A humanoid that runs beside people needs a left hand. It does not grip; it completes the figure of a runner in gloves and carries small things tied to it.

The forearm ends in a tube of 44 mm outside and 40 mm bore. Two countersunk holes for M3 screws face front and back, 10 mm above its end. Fingertips should reach no more than 160 mm beyond the tube, and the palm should face roughly backward when the arm hangs.

A 1 kg load may be strapped on, about 86 mm beyond the tube's end. Runners may be brushed by the hand, so it must have no sharp edge or point. It is swung hard at every stride, so it should be light, and it has to come off with one tool after a fall. Rain, 50 a year.

Five spread fingers and a rounded palm would need a costly mould, and 50 a year would never pay for it. Sintered PA12 gives the shape directly and is tough enough for falls.

The palm is hollow. Its cavity opens through the spigot by a 20 mm hole, where the loose powder leaves. The fingers and thumb are solid, 16 to 24 mm thick with domed ends, so they neither snap easily nor poke anyone. The longest reaches 146 mm beyond the tube.

A spigot of 39.6 mm enters the tube by 18 mm, and a 52 mm band covers the tube's end. The band's upper rim stands 4 mm out from the tube, where a square edge could scrape a runner, so both rims are rounded to a 2 mm radius. The strapped load gives 9.81 N × 0.096 m = 0.94 N m at the screws. The spigot's length takes that as about 50 N at each end, so two M3 screws in melted-in inserts only have to keep the hand from turning or sliding off.

The palm is turned 18 degrees about the forearm, so it looks backward and a little outward, away from the thigh.

CAD program (CadQuery, mm):

```python
"""Hand left. The origin lies on the forearm tube's axis, 200 mm above the tube's end; x runs to the robot's left, y to its back, z up."""

import math
import cadquery as cq

WRIST, FINGERTIP = 200, 346  # from the elbow


def section_wire(x, y0, y1, z0, z1, fullness, mid):
    """A superellipse across X, widest at height mid. Fullness 2 is an ellipse, 6 nearly square."""
    y, half, edges = (y0 + y1) / 2, (y1 - y0) / 2, []
    for high in (z1 - mid, z0 - mid):
        fine = []
        for k in range(401):
            t = k * math.pi / 400
            across = math.copysign(abs(math.cos(t)) ** (2 / fullness), math.cos(t))
            rise = abs(math.sin(t)) ** (2 / fullness) if 0 < k < 400 else 0
            fine.append(cq.Vector(x, y + half * across, mid + high * rise))
        run = [0]
        for a, b in zip(fine, fine[1:]):
            run.append(run[-1] + (b - a).Length)
        points, i = [fine[0]], 0
        for k in range(1, 12):
            s = run[-1] * k / 12
            while run[i + 1] <= s:
                i += 1
            points.append(fine[i] + (fine[i + 1] - fine[i]) * ((s - run[i]) / (run[i + 1] - run[i])))
        points.append(fine[-1])
        ways = [cq.Vector(0, 0, way * high).normalized() * (run[-1] / 12) for way in (1, -1)]
        edges.append(cq.Edge.makeSpline(points, tangents=ways, parameters=list(range(13)), scale=False))
    return cq.Wire.assembleEdges(edges)


def domed(row, depth, about=None):
    """Rows that close an end: a dome, or the section turned about its own "y"."""
    x, y0, y1, z0, z1, fullness, mid = row
    y, rows = (y0 + y1) / 2, []
    for f in (0.12, 0.2, 0.3, 0.4, 0.5, 0.6, 0.7, 0.8, 0.87, 0.93, 0.97, 0.99, 1):
        along = (1 - (1 - f * f) ** (fullness / 2)) ** (1 / fullness)
        fy = along if about == "y" else f
        full = fullness * (0.72 + 0.28 * f ** 3 if about else 1)
        rows.append((x + depth * (1 - math.sqrt(1 - f * f)), y + (y0 - y) * fy, y + (y1 - y) * fy, mid + (z0 - mid) * f, mid + (z1 - mid) * f, full, mid))
    return rows


def evened(rows, count):
    """Rows at even steps, on curves through the given ones that never overshoot them."""
    steps = [math.hypot(b[0] - a[0], max(abs(v - u) for u, v in zip(a[1:5], b[1:5]))) for a, b in zip(rows, rows[1:])]
    rates = [[(v - u) / h for u, v in zip(a, b)] for a, b, h in zip(rows, rows[1:], steps)]
    slopes = [rates[0], *([2 * p * q / (p + q) if p * q > 0 else 0 for p, q in zip(a, b)] for a, b in zip(rates, rates[1:])), rates[-1]]
    out = []
    for i in range(count):
        s, k = i * sum(steps) / (count - 1), 0
        while k < len(steps) - 1 and s > steps[k]:
            s, k = s - steps[k], k + 1
        t, h = s / steps[k], steps[k]
        out.append([(1 + 2 * t) * (1 - t) ** 2 * a + t * (1 - t) ** 2 * h * p + t * t * (3 - 2 * t) * b + t * t * (t - 1) * h * q
                    for a, b, p, q in zip(rows[k], rows[k + 1], slopes[k], slopes[k + 1])])
    return out


def sculpted(rows, at, end, about=None, count=24):
    """A smooth solid along X through rows (x, y0, y1, z0, z1, fullness), with a dome end deep."""
    *body, last = [(*r, (r[3] + r[4]) / 2) for r in rows]
    rows = [*body, *reversed(domed(last, -end, about))]
    place = cq.Location(at)
    return cq.Solid.makeLoft([section_wire(*row).moved(place) for row in evened(rows, count)])


WRIST_BORE = 40
GLOVE_TURN = -18  # of the palm about the forearm
GLOVE_ANGLE = math.radians(GLOVE_TURN - 90)
GLOVE = cq.Plane(origin=(0, 0, -WRIST), xDir=(0, 0, -1), normal=(math.cos(GLOVE_ANGLE), math.sin(GLOVE_ANGLE), 0))
PALM_ROWS = [(0, -23.5, 23.5, -23, 23, 2), (12, -26, 26, -21, 21, 2.2), (34, -38, 39, -18, 19, 2.6), (54, -44, 45, -17, 17, 3.2), (86, -45, 46, -16, 14, 3.6)]  # the first lies within the band's rounded rim
PALM_ROOM = [(-19, -10, 10, -10, 10, 2), (10, -20, 20, -17, 17, 2), (36, -34, 35, -15, 16, 2.6), (76, -38, 39, -13, 12, 3.2)]
DIGITS = [[(22, -17, 3, 11), (56, -45, 11, 12), (102, -55, 25, 9)],
          [(56, -28, 0, 10), (98, -32, 3, 10), (FINGERTIP - WRIST - 10, -35, 18, 8)],
          [(56, -7, 0, 10), (102, -9, 3, 10), (FINGERTIP - WRIST, -10, 16, 8)],
          [(56, 14, 0, 10), (100, 15, 3, 10), (FINGERTIP - WRIST - 4, 16, 17, 8)],
          [(56, 34, 0, 9), (92, 37, 4, 9), (FINGERTIP - WRIST - 20, 41, 16, 8)]]

part = cq.Workplane(obj=sculpted(PALM_ROWS, GLOVE, end=16, about="y"))
for digit in DIGITS:
    part = part.union(sculpted([(along, x - r, x + r, -curl - r, -curl + r, 2) for along, x, curl, r in digit], GLOVE, end=9))

# band at the wrist, its rims rounded
band = cq.Workplane("XY", origin=(0, 0, -WRIST - 5)).circle(26).extrude(5).edges("%CIRCLE").fillet(2)
plug = cq.Workplane("XY", origin=(0, 0, -WRIST)).circle((WRIST_BORE - 0.4) / 2).extrude(18)
part = part.union(band).union(plug)

part = part.cut(sculpted(PALM_ROOM, GLOVE, end=10))

# holes for the two wrist screws, front and back
screw_holes = cq.Workplane("XZ", origin=(0, 0, 10 - WRIST)).circle(4 / 2).extrude(WRIST_BORE / 2 + 1, both=True)
result = part.cut(screw_holes)
```
